Design the insulation between the steel core of a motor and one side of a coil. There are twelve coils, so 24 a motor and 480,000 a year.

Take the motor axis and the tooth's centreline as datum. The tooth's flank lies 1.75 mm off the centreline. Its shoe closes the slot at 14.5 mm from the axis and the yoke at 25 mm. The slot's middle plane, at 15 degrees to the centreline, is shared with the next coil, which may belong to another phase. Between shoes the slot is open towards the rotor.

The coil leaves 0.14 mm for each layer of insulation. The core is 54 mm long. Plastic saddles on its ends continue the flank straight for 1.5 mm before they round over.

The wire is wound with the insulation already in place, so the slot must stay accessible until then. Supply is 200 V, test voltage 1,500 V (IEC 60034-1: 2 x 200 + 1,000 V, but at least 1,500 V), and the stator is later cured at 150 C.

Only a thin sheet fits into 0.14 mm, so the liner is 0.13 mm aramid paper. At about 20 kV/mm it stands 0.13 x 20 = 2.6 kV, against the 1.5 kV test, and it survives the 150 C cure.

One strip, about 29.4 mm wide before creasing, goes all round the coil side: along the shoe, the tooth and the yoke, then back along the slot's middle as a flap. The flap stands open during winding and is folded shut afterwards. Two neighbouring flaps put 0.26 mm of paper between phases.

The flap closes over a 2 mm lap at the shoe. Without the lap there would be a seam right at the slot's opening, with wire behind it.

The liner is 57 mm long, so it stands 1.5 mm out of the core at each end and covers the straight part of the saddles. It is the same from both ends, so one shape serves both sides of a tooth. A steel-rule die cuts it, and it is creased hot over a form.

The part in build123d (millimetres):

```python
"""Slot liner. Wraps one side of a coil all round, and stands proud of the core at both ends."""

from math import radians, tan
from build123d import *

SLOTS = 12
STACK_L = 54
SLOT_ANGLE = 360 / SLOTS
TOOTH_W = 3.5
SHOE_X = 14.5
YOKE_X = 25
LINER_T, LINER_LAP, LINER_PROUD, SLOT_ROOM = 0.13, 2, 1.5, 0.14
LINER_L = STACK_L + 2 * LINER_PROUD


def slot_side(x, gap=0):
    """The point at x that lies a gap short of the middle of the slot."""
    return x, x * tan(radians(SLOT_ANGLE / 2)) - gap


def liner_path():
    """The corners of the paper's mid-line: lap, shoe, tooth, yoke, and the flap that parts the phases."""
    inner, outer, flank = SHOE_X + LINER_T / 2, YOKE_X - LINER_T / 2, (TOOTH_W + LINER_T) / 2
    flap, lap = SLOT_ROOM - LINER_T / 2, 2 * SLOT_ROOM - LINER_T / 2
    return [slot_side(SHOE_X + LINER_LAP, lap), slot_side(inner, lap), (inner, flank), (outer, flank), slot_side(outer, flap), slot_side(inner, flap)]


with BuildPart() as liner:
    with BuildSketch():
        with BuildLine():
            FilletPolyline(*liner_path(), radius=1.5 * LINER_T)
        trace(line_width=LINER_T)
    extrude(amount=LINER_L / 2, both=True)

result = liner.part
```
